- Plate at the bottom of a palletizer's mast, between the mast and the slewing ring that turns the clamp. It also carries the turning drive.
- Datum: the mast's axis.
- Above: a mast flange 320 mm square, with 11 mm holes on a 280 mm square.
- Below: the ring's inner race, 309.4 mm outside and 230 mm inside, must be centred. Twelve M12 screws on a 260 mm circle, the first at 15 degrees, pass from the flange into it.
- The toothed outer race is 408 mm across its tips. Its pinion, 88 mm across, turns 240 mm to the left.
- There, a drive adapter stands on top with a 70 mm spigot and four M8 screws on a 95 mm circle, the first at 22.5 degrees.
- Hoses need a 56 mm hole, 36 mm behind the axis.
- 10.8 kN hangs below; the pinion pushes sideways with up to 4.3 kN.
- Grit falls from above. 30 a year.

The gears must keep their 240 mm distance, so the ring's seat and the adapter's bore are milled in one set-up. A welded mast is awkward to machine, and this is the reason for a separate plate that is screwed on. Plasma cuts the blank from S235.

The seat is a recess 2 mm deep and 309.5 mm across, which leaves the race 0.1 mm of play. A 1 mm chamfer leads it in. The middle, inside 226 mm, is left standing, so only a ring has to be milled. The adapter's hole is 70.1 mm.

At 20 mm thick, the plate has thread enough for the four M10 screws of the mast flange, which reach 15 mm into it, or 1.5 diameters. The twelve ring screws only pass through 13.5 mm holes and clamp it, so the hanging load doesn't bend it.

The outline is 580 x 490 mm with rounded corners. It covers ring and pinion from above and keeps falling grit off their teeth.

CAD program (build123d, mm):

```python
"""Mast foot."""

import math
from collections import namedtuple
from itertools import product as pairs
from build123d import *

CLEAR = {5: 5.5, 6: 6.6, 8: 9, 10: 11, 12: 13.5, 14: 15.5, 16: 17.5, 20: 22, 24: 26}  # ISO 273 clearance holes


def row(count, pitch, middle=0):
    return [middle + (k - (count - 1) / 2) * pitch for k in range(count)]


def grid(dx, dy, x=0, y=0):
    return list(pairs(row(2, dx, x), row(2, dy, y)))


def circle(d, count, start, x=0, y=0):
    turns = [math.radians(start + 360 * k / count) for k in range(count)]
    return [(x + d / 2 * math.cos(t), y + d / 2 * math.sin(t)) for t in turns]


Worm = namedtuple("Worm", "size base half side core boss pilot circle screw hub wheel top kg")
WORM_63 = Worm(63, 72, 72, 53, 33, 110, 80, 95, 8, 44, 48, 102, 6.2)
THICK = 20
LEAD_IN, PILOT_PLAY = 1, 0.1  # the chamfer at the mouth of a seat, and the play of a pilot in it
TEETH = 20
MODULE = 4
MAST_FLANGE_SCREWS = grid(280, 280)
FOOT_LEFT, FOOT_RIGHT, FOOT_HALF, HOSE_HOLE, HOSE_Y, TURN_HOLE = -320, 260, 245, 56, 36, 70
RING_TEETH = 100
RING_RACE = 310
RING_BORE = 230
RING_SUNK = 2
RING_INNER_BOLTS = circle(260, 12, 15)
RING_GAP = 0.3
RING_SEAT = RING_RACE - 2 * RING_GAP + PILOT_PLAY
RING_RELIEF = RING_BORE - 4
C_PINION_X = -MODULE * (RING_TEETH + TEETH) / 2
SIDE_SCREWS = circle(WORM_63.circle, 4, 22.5)


def drill(d, places, depth=None):
    with Locations(*places):
        Hole(d / 2, depth)


def lead_in(part, d, z):
    chamfer([e for e in part.edges().filter_by(GeomType.CIRCLE) if abs(2 * e.radius - d) < 0.01 and abs(e.arc_center.Z - z) < 0.01], LEAD_IN)


with BuildPart() as foot:
    with BuildSketch():
        with Locations((FOOT_LEFT, 0)):
            RectangleRounded(FOOT_RIGHT - FOOT_LEFT, 2 * FOOT_HALF, 20, align=(Align.MIN, Align.CENTER))
    extrude(amount=THICK)
    with BuildSketch():  # the seat that centres the slewing ring
        Circle(RING_SEAT / 2)
        Circle(RING_RELIEF / 2, mode=Mode.SUBTRACT)
    extrude(amount=RING_SUNK, mode=Mode.SUBTRACT)
    lead_in(foot, RING_SEAT, 0)
    drill(CLEAR[12], RING_INNER_BOLTS)
    drill(10, MAST_FLANGE_SCREWS)
    drill(HOSE_HOLE, [(0, HOSE_Y)])
    drill(TURN_HOLE + PILOT_PLAY, [(C_PINION_X, 0)])
    drill(CLEAR[8], [(C_PINION_X + x, y) for x, y in SIDE_SCREWS])

result = foot.part
```
